Each crawler of a rover hangs from a steering shaft by one piece that also houses the drive's brake. The shaft's 40 mm flange sits on top, with a 10 mm pilot 3 mm long, six M5 screws on a 19 mm circle that reach 13 mm in, and two 3 mm dowels on 22 mm. The horizontal drive axis lies 60 mm below that face. The motor housing and the motor's lid bear on two upright faces, 22 mm either side of the steering axis; four M4 screws join them at ±23 mm from the drive axis. The housing's tail, 56 mm across, enters 17.5 mm, and the lid's spigot, 49.9 mm across, enters 1.5 mm. The brake, 39 × 14 mm with three M2.5 screws on 33 mm, seats 23 mm inside the lid's face, and the rotor's 10 mm stub and four thin leads pass through to it. The top joint sees 63 N m of tilt and 40 N m of steering torque. Four a year, in fine sand.

This piece is bracket and housing in one, so I mill it from a block of 6061, 44 mm thick. Its outline is a 40 mm radius round the drive axis that runs up to a flat top 88 mm wide.

A 56 mm bore from one face takes the motor housing's tail, and a 50 mm bore from the other takes the brake. Between them stays a 3 mm wall for the brake's screws, with a 14 mm hole for the stub and four of 3.4 mm for the leads.

On the 19 mm circle, 63 N m pulls the worst screw with about 2 × 63 / (6 × 0.0095) = 2.2 kN. The M5 threads are therefore 14.5 mm deep, and some 15 mm of solid metal lies between their drilled ends and the bore.

Two pockets of 22 × 20 mm, 38 mm deep, lighten the shoulders beside the screws. They open on the lid's side only, and 6 mm of metal closes them towards the motor.

The part in CadQuery (millimetres):

```python
"""Leg. z runs along the drive axis from the lid towards the motor, and y points up: the top face lies at y = 60, the steering axis at z = -56, the lid's face at z = -78 and the motor housing's at z = -34."""

import math
import cadquery as cq

AXLE_DROP = 115  # from the underside of the steering bracket down to the drive axis; LEG_TOP counts from there too
PITCH = {5: 0.8}
CORE = {5: 4.2}  # tap drills
CLEAR = {4: 4.5}  # ISO 273 medium
LEAD = 0.5
DOWEL_PLAY = 0.02
OUTPUT_Z = 19
POD_L = 44
STUB = 10
BRAKE_WALL = 3

# the small joint
LENGTH = 52.5
MOTOR, STACK, GAP, RIM = 50, 8, 35, 1.6
EARS = 23
BRAKE_PCD = 33
INPUT = OUTPUT_Z + 1 - LENGTH  # end of the input shaft
STATOR = INPUT - 4  # front of the laminations
REAR = STATOR - STACK - 7  # end of the motor housing
SHOULDER = REAR + 17.5  # where the leg or pod seats
LID = SHOULDER - POD_L
BRAKE = REAR - 0.5 - BRAKE_WALL
LEADS = (MOTOR / 2 - RIM + GAP / 2 + 1.3) / 2
TAIL = MOTOR + 6

CUP_PCD = 19
CUP_DOWEL_PCD = 22
LEG_TOP = -55
LEG_DOWEL_SUNK = 8
LEG_W, LEG_R = 88, 40
LEG_POCKET, LEG_POCKETS_AT = (22, 20, 38), [(-28, 44), (28, 44)]  # in the inboard face


def ring(pcd, count, start=0):
    """Points of a bolt circle."""
    return [(pcd / 2 * math.cos(a), pcd / 2 * math.sin(a)) for a in (math.radians(start + 360 * k / count) for k in range(count))]


LEG_RISE, LEG_MIDDLE = AXLE_DROP + LEG_TOP, SHOULDER - POD_L / 2  # the steering axis on the leg's top
CUP_SCREWS = ring(CUP_PCD, 6)
CUP_DOWELS = ring(CUP_DOWEL_PCD, 2, 90)

# The outline runs tangentially from the round foot to the small top corners.
CORNER_R = 2
corner_x, corner_y = LEG_W / 2 - CORNER_R, LEG_RISE - CORNER_R
a = math.atan2(corner_y, corner_x) - math.acos((LEG_R - CORNER_R) / math.hypot(corner_x, corner_y))
foot_x, foot_y = LEG_R * math.cos(a), LEG_R * math.sin(a)
side_x, side_y = corner_x + CORNER_R * math.cos(a), corner_y + CORNER_R * math.sin(a)

lid_plane = cq.Workplane("XY", origin=(0, 0, LID))
brake_plane = cq.Workplane("XY", origin=(0, 0, BRAKE))
top_plane = cq.Workplane("XZ", origin=(0, LEG_RISE, LEG_MIDDLE))

body = (
    cq.Workplane("XY", origin=(0, 0, LID))
    .moveTo(foot_x, foot_y)
    .lineTo(side_x, side_y)
    .tangentArcPoint((corner_x, LEG_RISE), relative=False)
    .lineTo(-corner_x, LEG_RISE)
    .tangentArcPoint((-side_x, side_y), relative=False)
    .lineTo(-foot_x, foot_y)
    .threePointArc((0, -LEG_R), (foot_x, foot_y))
    .close()
    .extrude(POD_L)
)

# the motor housing's tail, the wall that carries the brake, and the lid's seat
brake_room = (
    cq.Workplane("XZ")
    .polyline([
        (0, LID),
        (MOTOR / 2 + LEAD, LID),
        (MOTOR / 2, LID + LEAD),
        (MOTOR / 2, BRAKE),
        (STUB / 2 + 2, BRAKE),
        (STUB / 2 + 2, BRAKE + BRAKE_WALL),
        (TAIL / 2, BRAKE + BRAKE_WALL),
        (TAIL / 2, SHOULDER - LEAD),
        (TAIL / 2 + LEAD, SHOULDER),
        (0, SHOULDER),
    ])
    .close()
    .revolve(360, (0, 0), (0, 1))
)

pockets = (
    cq.Workplane("XY", origin=(0, 0, LID))
    .pushPoints(LEG_POCKETS_AT)
    .box(*LEG_POCKET, centered=(True, True, False))
    .edges("|Z")
    .fillet(5.5)
)

lead_spots = ring(2 * LEADS, 18, 160)[:3]
hall_spot = ring(2 * LEADS, 1, 40)[0]

leg = (
    body.cut(brake_room)
    .cut(pockets)
    .copyWorkplane(brake_plane)
    .pushPoints(ring(BRAKE_PCD, 3))
    .circle(2.5 / 2)
    .cutBlind(BRAKE_WALL)
    .copyWorkplane(brake_plane)
    .pushPoints([*lead_spots, hall_spot])  # phase and Hall leads
    .circle(3.4 / 2)
    .cutBlind(BRAKE_WALL)
    .copyWorkplane(lid_plane)
    .rect(2 * EARS, 2 * EARS, forConstruction=True)
    .vertices()
    .circle(CLEAR[4] / 2)
    .cutBlind(POD_L)
)

# steering cup's seat on the top face
leg = (
    leg.copyWorkplane(top_plane)
    .circle(10 / 2)
    .cutBlind(3.5)
    .faces(">Y")
    .edges("%CIRCLE")
    .chamfer(LEAD)
)

# Blind threads, drilled three pitches deeper; dowel holes reamed, and drilled a little deeper.
for spots, d, depth in (
    (CUP_SCREWS, 5, 14.5),
    (CUP_SCREWS, CORE[5], 14.5 + 3 * PITCH[5]),
    (CUP_DOWELS, 3 + DOWEL_PLAY, LEG_DOWEL_SUNK + 0.5),
    (CUP_DOWELS, 3 - 0.1, LEG_DOWEL_SUNK + 0.5 + 1.5),
):
    leg = leg.copyWorkplane(top_plane).pushPoints(spots).circle(d / 2).cutBlind(depth)

result = leg
```
